Design a short rack that turns the clamp bar of a coil winder through 110°. All sizes are from the axis of its pinion.

The pinion has 26 teeth of module 1 at 20°, 13 mm wide, already thinned for backlash. The rack stands upright behind it and rises 25 mm. At the bottom of the stroke its foot rests on a steel link 40 mm below the axis, and it is fixed to that link from underneath. In that position one tooth of the pinion points straight back.

A bronze guide takes the sideways thrust. Its way is 12.1 mm wide, its back wall is 24.05 mm behind the axis, and it reaches from 11 mm below the axis to 21 mm above.

The air cylinder under the link pushes with 482 N (bore 32 mm, 6 bar), and all of it goes through the teeth. Fine wire clippings are about. The yearly need is 150, one per machine.

With the pitch line 13 mm behind the axis, the tooth tips lie at 12 mm and the guide's wall at 24 mm. That makes a 12 mm square, so I start from bright C45 bar, which needs no work on its sliding faces beyond the teeth. It is blackened.

The rack is 57 mm long: 25 mm of stroke, 17 mm above the axis when it is down and 15 mm below when it is up. Teeth therefore stay in mesh at both ends, and at least 28 mm of the rack lies in the guide. The topmost tooth gap lies four pitches above the axis when the rack is down, and 3.3 mm of steel stands above it. A fifth gap would end only 0.14 mm below the rack's top at the tooth tips, and leave a sharp sliver that can break off into the teeth. I leave it out, as the pinion would never reach it.

If one tooth takes the full load at its tip, its root, 2.48 mm thick, sees 482 x 2.25 / (12 x 2.48² / 6) = 88 N/mm². C45 stands that without hardening.

An M5 thread in the foot takes the link's screw. It lies 19 mm behind the axis, which leaves 2.25 mm to the tooth roots and 2.5 mm to the back.

The model, in build123d:

```python
"""Rack."""

import functools
import math
from build123d import *

RIGHT = (1, 0, 0)
BACK = (0, 1, 0)
UP = (0, 0, 1)
DOWN = (0, 0, -1)


def mid(span):
    return (span[0] + span[1]) / 2


def size(span):
    return span[1] - span[0]


def facing(at, way, x_way=None):
    """The place whose z axis points along way."""
    return Location(Plane(origin=at, x_dir=x_way or (BACK if way[0] else RIGHT), z_dir=way))


class Screws:
    """A screw pattern. at: where each thread begins; way: toward the head; grip: what is clamped; sink: counterbore depth."""

    def __init__(self, standard, d, length, grip, way, at, sink=0):
        self.standard, self.d, self.length, self.grip = standard, d, length, grip
        self.way, self.at, self.sink = way, at, sink


CAP = "ISO4762"
GRUB = "ISO4026"
PITCH = {3: 0.5, 4: 0.7, 5: 0.8, 6: 1, 8: 1.25, 10: 1.5, 16: 2}
CLEARANCE = {3: 3.4, 4: 4.5, 5: 5.5, 6: 6.6, 8: 9, 10: 11}
COUNTERBORE = {3: 6.5, 4: 8, 5: 10, 6: 11, 8: 15, 10: 18}
SWING_AXIS = (281, 851)
MODULE = 1
PINION_TEETH = 26
RACK_X, RACK_BACK, RACK_Z, RACK_GAPS = (-431, -419), 305, (811, 868), range(-12, 5)  # gaps: in pitches from the pinion's axis; one more would leave a sliver at the top
RACK_LINE = SWING_AXIS[0] + MODULE * PINION_TEETH / 2
RACK_LINK_Z = (804, RACK_Z[0])
RACK_SCREWS = Screws(CAP, 5, 16, size(RACK_LINK_Z), DOWN, [(mid(RACK_X), 300, RACK_Z[0])])
CUT = Mode.SUBTRACT
WAY = {"x": RIGHT, "y": BACK, "z": UP}


def section_plane(axis, at):
    return {"x": Plane.YZ.offset(at), "y": Plane.XZ.offset(-at), "z": Plane.XY.offset(at)}[axis]


def block(xs, ys, zs, mode=Mode.ADD):
    with Locations((mid(xs), mid(ys), mid(zs))):
        Box(abs(size(xs)), abs(size(ys)), abs(size(zs)), mode=mode)


def boss(axis, span, d, at=(0, 0), mode=Mode.ADD):
    with BuildSketch(section_plane(axis, span[0])) as section, Locations(*(at if isinstance(at, list) else [at])):
        Circle(d / 2)
    extrude(section.sketch, size(span), WAY[axis], mode=mode)


@functools.cache
def screw_hole(standard, d, length, grip, sink):
    """Counterbore, clearance hole, thread two pitches past the tip, and the tap drill two pitches further."""
    tapped_to = grip - length - 2 * PITCH[d]
    with BuildPart() as hole:
        if standard == GRUB:
            boss("z", (-length - 1, sink), d)
        else:
            boss("z", (tapped_to, 0), d)
            boss("z", (tapped_to - 2 * PITCH[d], tapped_to), round(d - PITCH[d], 1))
            boss("z", (0, grip), CLEARANCE[d])
            if sink:
                boss("z", (grip, grip + sink), COUNTERBORE[d])
    return hole.part


def holes(*patterns, frame=Location()):
    """What a piece has of each screw pattern: clearance where it is clamped, thread where it takes the screw."""
    for screws in patterns:
        hole = screw_hole(screws.standard, screws.d, screws.length, screws.grip, screws.sink)
        with Locations(*[frame * facing(at, screws.way) for at in screws.at]):
            add(hole, mode=CUT)


def done(builder, threads=(), datum=Vector()):
    """A piece that stands around its own origin, with its threads."""
    piece = builder.part
    piece.datum = datum
    piece.threads = [{**t, "from": tuple(t["from"] - datum), "to": tuple(t["to"] - datum)} for t in threads]
    return piece


def centred(builder, threads=()):
    """A piece drawn from the machine's sizes gets its origin in the middle of its underside; datum is where that lies in the machine."""
    box = builder.part.bounding_box()
    datum = Vector(round(box.center().X, 1), round(box.center().Y, 1), round(box.min.Z, 1))
    with BuildPart() as piece, Locations(-datum):
        add(builder.part)
    return done(piece, threads, datum)


slope, gap = math.tan(math.radians(20)), math.pi * MODULE / 4
tip, root = RACK_LINE - MODULE, RACK_LINE + 1.25 * MODULE
with BuildPart() as p:
    block(RACK_X, (tip, RACK_BACK), RACK_Z)
    with BuildSketch(section_plane("x", RACK_X[0])), Locations(*[(0, SWING_AXIS[1] + k * math.pi * MODULE) for k in RACK_GAPS]):
        wide, narrow = gap + slope * MODULE, gap - slope * 1.25 * MODULE
        Polygon((tip, -wide), (root, -narrow), (root, narrow), (tip, wide), align=None)
    extrude(amount=size(RACK_X), mode=CUT)
    holes(RACK_SCREWS)

result = centred(p)
```
